This cap closes the right end of a painted sheet header on a switchgear panel and hangs the header on the instrument box behind.

Datum: the panel's right side (x 0, inward negative), the box's front face (y 0, forward negative), the header's underside (z 0).
- Header: 2 mm sheet ending at x −2. Its outline runs from y 0 to −34 at z 0, leans out to y −70 at z 70 and returns to y 0. Its outer bend radius is 4 mm, and its back is open. The cap is welded to its end and carries it
- Box front: 6.6 mm holes at x −25, z 15 and 35. M6 bolts come through them from inside the box; nobody can reach into the header
- The next panel stands against x 0, so nothing may project there
- Load: half of the 2.2 kg header, 11 N
- Damp room; finish to match the header
- Quantity: 300 a year

The bolts come from inside the box and the header is closed in front, so the cap has to bring its own threads. It is an end plate with one flange, laser-cut and folded from 2 mm DC01, welded to the header's end and powder-coated with the header.

The end plate follows the header's outline and covers the ends of its sheet, but for 4 mm at the back. Its two front corners are rounded to 4 mm, like the header's bends, so the edges run on without a step. Its outer face is flush with the panel's side, where the next panel stands.

The flange turns inward along the box front and is 40 mm wide. It runs from z 4 to 66 and so slips between the header's underside and top with 2 mm to spare at each. Two 8.7 mm holes take pressed-in M6 nuts. Two bolts, 20 mm apart, keep the cap from turning under the header's weight.

CAD program (CadQuery, mm):

```python
"""Right header cap."""

import cadquery as cq

T = 2
BEND = 2 * T
SEAM_LIP = 40
HEADER_HEIGHT, HEADER_FOOT, HEADER_BROW = 70, 34, 70
CLINCH = {5: (6.4, 8.7, 2), 6: (8.7, 11, 4)}  # shank, body, height
HEADER_BOLTS = [(-25, 15), (-25, 35)]

HEADER_SECTION = [(-BEND, 0), (-HEADER_FOOT, 0), (-HEADER_BROW, HEADER_HEIGHT), (-BEND, HEADER_HEIGHT)]

# End plate, with its two front corners rounded
end = (
    cq.Workplane("YZ")
    .polyline(HEADER_SECTION)
    .close()
    .extrude(-T)
    .edges("|X")
    .edges("not >Y")
    .fillet(BEND)
)

# Rear flange, folded to the left
flange = (
    cq.Workplane("XY", origin=(0, 0, BEND))
    .moveTo(0, -3 * T)
    .lineTo(0, -BEND)
    .tangentArcPoint((-BEND, 0), relative=False)
    .lineTo(-SEAM_LIP, 0)
    .lineTo(-SEAM_LIP, -T)
    .lineTo(-BEND, -T)
    .tangentArcPoint((-T, -BEND), relative=False)
    .lineTo(-T, -3 * T)
    .close()
    .extrude(HEADER_HEIGHT - 2 * BEND)
)

# Holes under the header bolts
holes = (
    cq.Workplane("XZ")
    .pushPoints(HEADER_BOLTS)
    .circle(CLINCH[6][0] / 2)
    .extrude(BEND, both=True)
)

result = end.union(flange).cut(holes)
```
